This is the fixed housing from which the moving part of a drone's camera gimbal hangs, and it holds the yaw motor's stator carrier; 4,000 are needed a year. Measured upward along the yaw axis from its lower face, a circuit board lies on top at 9.5 mm, held by four M2 screws on a 12 mm radius from 45° and located by two Ø1 × 4 mm pins on a 12.4 mm radius at 56° and 214°; the stator carrier has a Ø15.2 spigot and a Ø20.4 flange that lands at 2.8 mm, with three M1.6 screws on an 8.8 mm radius from 0° and a Ø1 pin at 15° on the same radius. An arm turns 0.4 mm below, and its stop lug, 1.4 mm wide, 16° long between end centres and on an 11.3 mm radius at 180°, reaches 1.3 mm into the housing and must stop at ±105° under 1 N m, while a hand may pull sideways with 25 N, 41.8 mm below the face.

Everything here lies round one axis, so I turn it from 6061-T6 bar and mill the rest; it is then painted. The outside is Ø27.6, which leaves 0.8 mm of metal outside the M2 threads.

A 2.8 mm web carries the Ø15.2 pilot bore and the tapped M1.6 holes. Above it a Ø20.7 recess clears the carrier's flange. Four curved pockets between the board screws take out weight and leave a 1.1 mm outer wall.

The stop is a groove in the lower face, 2 mm wide and 1.6 deep, so the lug runs 0.3 mm clear of its floor. Its 223° arc, with the rounded ends, stops the lug at ±105°. At 1 N m the end takes 1000 / 11.3 = 88 N.

The board's M2 threads are 4.4 mm deep. The pin holes are 3 mm deep, so the pins stand 1 mm into the board. Their uneven angles let it go on only one way round. Turned over about the 135° line it would meet the holes again, but the 4.25 mm high socket on its top then strikes the housing's rim.

The model, in CadQuery:

```python
"""Yaw housing."""

import math
import cadquery as cq

YAW_RANGE = 90
OVERTRAVEL = 15  # the yaw stops lie this far past the range
LEAD_IN = 0.3
M16 = 1.6
M2 = 2
M2_CORE = 1.6
PIN_D = 1
PIN_L = 4
MOUNT_Y = 56
PLATE_T, PLATE_GAP = 1.2, 7
LOWER_Y = MOUNT_Y - PLATE_GAP / 2 - PLATE_T
WEB_T, PILOT_D, SEAT_D, STATOR_SCREW_R, STATOR_PIN_TURN = 2.8, 15.2, 20.7, 8.8, 15
HOUSING_D, HOUSING_EDGE = 27.6, 0.6
HOUSING_SCREW_R, HOUSING_THREAD = 12, 4.4
HOUSING_PIN_R, HOUSING_PIN_TURNS = 12.4, (56, 214)  # face up, the board on top goes on only one way round
POCKET_R, POCKET_W, POCKET_ARC = 9.7, 6, 34  # lightening pockets between the screws
YAW_Y = 41.8
YAW_STOP_R = 11.3
YAW_STOP_W = 1.4
YAW_LUG_ARC = 16
YAW_GROOVE_W = 2
YAW_GROOVE_DEPTH = 1.6
HOUSING_H = LOWER_Y - YAW_Y


def polar(r, angle):
    return r * math.cos(math.radians(angle)), r * math.sin(math.radians(angle))


def circle_of(r, count=3, start=0):
    return [polar(r, start + k * 360 / count) for k in range(count)]


def lean(length, angle):
    return length * math.tan(math.radians(angle))


STATOR_SCREWS = circle_of(STATOR_SCREW_R)
POCKETS = (0, 90, 180, 270)
STATOR_PIN_AT = polar(STATOR_SCREW_R, STATOR_PIN_TURN)
HOUSING_SCREWS, HOUSING_PINS = circle_of(HOUSING_SCREW_R, 4, 45), [polar(HOUSING_PIN_R, angle) for angle in HOUSING_PIN_TURNS]


def turn(profile, at=((0, 0),)):
    """Revolves (radius, z) corners about the vertical, through each point of at."""
    solid = cq.Workplane("XZ").polyline(profile).close().revolve(360, (0, 0, 0), (0, 1, 0)).val()
    return cq.Workplane("XY").pushPoints(at).eachpoint(lambda loc: solid.moved(loc))


def blind_thread(d, core, mouth, end, at):
    """A tapped hole from mouth down to end, drilled a little deeper."""
    floor = end - thread_runout(d, core)
    return turn([(0, mouth), (d / 2, mouth), (d / 2, end), (core / 2, end), (core / 2, floor), (0, floor - lean(core / 2, 20))], at)


def thread_runout(d, core):
    return round(1.6 * (d - core), 1)


def arc_slots(z, r, arc, width, angles):
    """Outlines of curved slots about the origin at height z, one at each angle."""
    slots = cq.Workplane("XY", origin=(0, 0, z))
    inner, outer = r - width / 2, r + width / 2
    for angle in angles:
        start, end = angle - arc / 2, angle + arc / 2
        (sx, sy), (ex, ey) = polar(r, start), polar(r, end)
        (sdx, sdy), (edx, edy) = polar(width / 2, start - 90), polar(width / 2, end + 90)
        slots = (
            slots.moveTo(*polar(outer, start))
            .threePointArc(polar(outer, angle), polar(outer, end))
            .threePointArc((ex + edx, ey + edy), polar(inner, end))
            .threePointArc(polar(inner, angle), polar(inner, start))
            .threePointArc((sx + sdx, sy + sdy), polar(outer, start))
            .close()
        )
    return slots


def stator_seat(depth):
    """Pilot bore and seat for the stator carrier."""
    pilot, seat = PILOT_D / 2, SEAT_D / 2
    return turn([(0, 0), (pilot, 0), (pilot, WEB_T - LEAD_IN), (pilot + LEAD_IN, WEB_T), (seat, WEB_T), (seat, depth), (0, depth)])


YAW_GROOVE_ARC = 2 * (YAW_RANGE + OVERTRAVEL - math.degrees((YAW_GROOVE_W - YAW_STOP_W) / 2 / YAW_STOP_R)) + YAW_LUG_ARC
HOUSING_PIN_FLOOR = HOUSING_H + PLATE_T - PIN_L - 0.2

housing = (
    cq.Workplane("XY")
    .circle(HOUSING_D / 2)
    .extrude(HOUSING_H)
    .faces("<Z")
    .edges()
    .fillet(HOUSING_EDGE)
    .cut(stator_seat(HOUSING_H))
    .pushPoints(STATOR_SCREWS)
    .circle(M16 / 2)
    .cutThruAll()
    .pushPoints([STATOR_PIN_AT])
    .circle(PIN_D / 2)
    .cutThruAll()
    .cut(arc_slots(WEB_T, POCKET_R, POCKET_ARC, POCKET_W, POCKETS).extrude(HOUSING_H))
    .cut(arc_slots(0, YAW_STOP_R, YAW_GROOVE_ARC, YAW_GROOVE_W, [180]).extrude(YAW_GROOVE_DEPTH))  # the arm's stop lug runs in it
    .cut(blind_thread(M2, M2_CORE, HOUSING_H, HOUSING_H - HOUSING_THREAD, HOUSING_SCREWS))
    .cut(turn([(0, HOUSING_H), (PIN_D / 2, HOUSING_H), (PIN_D / 2, HOUSING_PIN_FLOOR), (0, HOUSING_PIN_FLOOR - lean(PIN_D / 2, 20))], HOUSING_PINS))
)

result = housing
```
